Under the basin, a nut on each of the faucet's two supply shanks holds the faucet down. Depths are below the deck's top.

- Shank: 1/2-14 NPSM (20.7 mm across, 1.814 mm pitch), threaded from 6.8 to 50.8 mm.
- Round the shank's top, a boss up to 22.4 mm across reaches down to 4.8 mm.
- Deck: 0.8 to 25 mm thick. A steel washer 1.5 mm thick, 40 mm across with a 23.2 mm hole, lies between deck and nut.
- A supply hose needs at least 10 mm of shank left below the nut.
- Fitters reach up with a 27 mm basin wrench.
- Clamp force is about 500 N, to squeeze a rubber gasket above the deck.
- Damp cupboard air.
- 120,000 a year.

The two deck limits set the shape. Under a 25 mm deck the nut starts at 26.5 mm, so it can be at most 14.3 mm high; I make it 13 mm. Under a 0.8 mm deck it starts at 2.3 mm, where the boss is in the way and the shank has no thread yet. So the first 6 mm is a plain skirt that passes over the boss, with a 23.2 mm bore that tapers in at its end, and the thread begins at 8.3 mm, on full shank thread.

That leaves 7 mm of thread, almost four turns, ample for 500 N.

With this hollow shape and 120,000 a year, zinc die casting beats turning, and zinc stands damp air. The hole is cored and then tapped. The 27 mm hexagon has 1° of draft and rounded corners, and a 33 mm flange spreads the load on the washer.

CAD program (CadQuery, mm):

```python
"""Locknut, drawn upside down: Z counts from the face against the washer, and runs downward once fitted."""

import math

import cadquery as cq

PIPE = (20.7, 1.814)  # 1/2-14 NPSM (0.810 to 0.820 in), for faucet supply hoses
NUT_AF, NUT_H, NUT_FLANGE_D, NUT_FLANGE_T = 27, 13, 33, 2.2
NUT_SKIRT_BORE, NUT_SKIRT_H = 23.2, 6  # passes over the body's boss under a thin basin


def turned(outline):
    """A solid of revolution about Z from (radius, z) corners."""
    return cq.Workplane("XZ").polyline(outline).close().revolve(360, (0, 0, 0), (0, 1, 0))


bore = PIPE[0]

corner = NUT_AF / 2 / math.cos(math.radians(30))
corners = [
    (corner * math.cos(math.radians(a)), corner * math.sin(math.radians(a)))
    for a in range(0, 360, 60)
]
hexagon = cq.Sketch().polygon(corners + corners[:1]).vertices().fillet(1.5)  # for a 27 mm basin wrench

flange = turned([(0, 0), (NUT_FLANGE_D / 2, 0), (NUT_FLANGE_D / 2 - 0.1, NUT_FLANGE_T), (0, NUT_FLANGE_T)])

skirt = NUT_SKIRT_BORE / 2

result = (
    cq.Workplane("XY")
    .placeSketch(hexagon)
    .extrude(NUT_H, taper=1)
    .union(flange)
    # the foot of the hexagon, inside the flange's rim
    .edges(
        cq.selectors.BoxSelector(
            (-16, -16, NUT_FLANGE_T - 0.1), (16, 16, NUT_FLANGE_T + 0.1), boundingbox=True
        )
    )
    .fillet(0.8)
    .cut(turned([(0, 0), (skirt + 0.2, 0), (skirt, NUT_SKIRT_H - 1.2), (PIPE[0] / 2, NUT_SKIRT_H), (0, NUT_SKIRT_H)]))
    .faces(">Z")
    .workplane(origin=(0, 0, 0))
    .hole(bore)
)
```
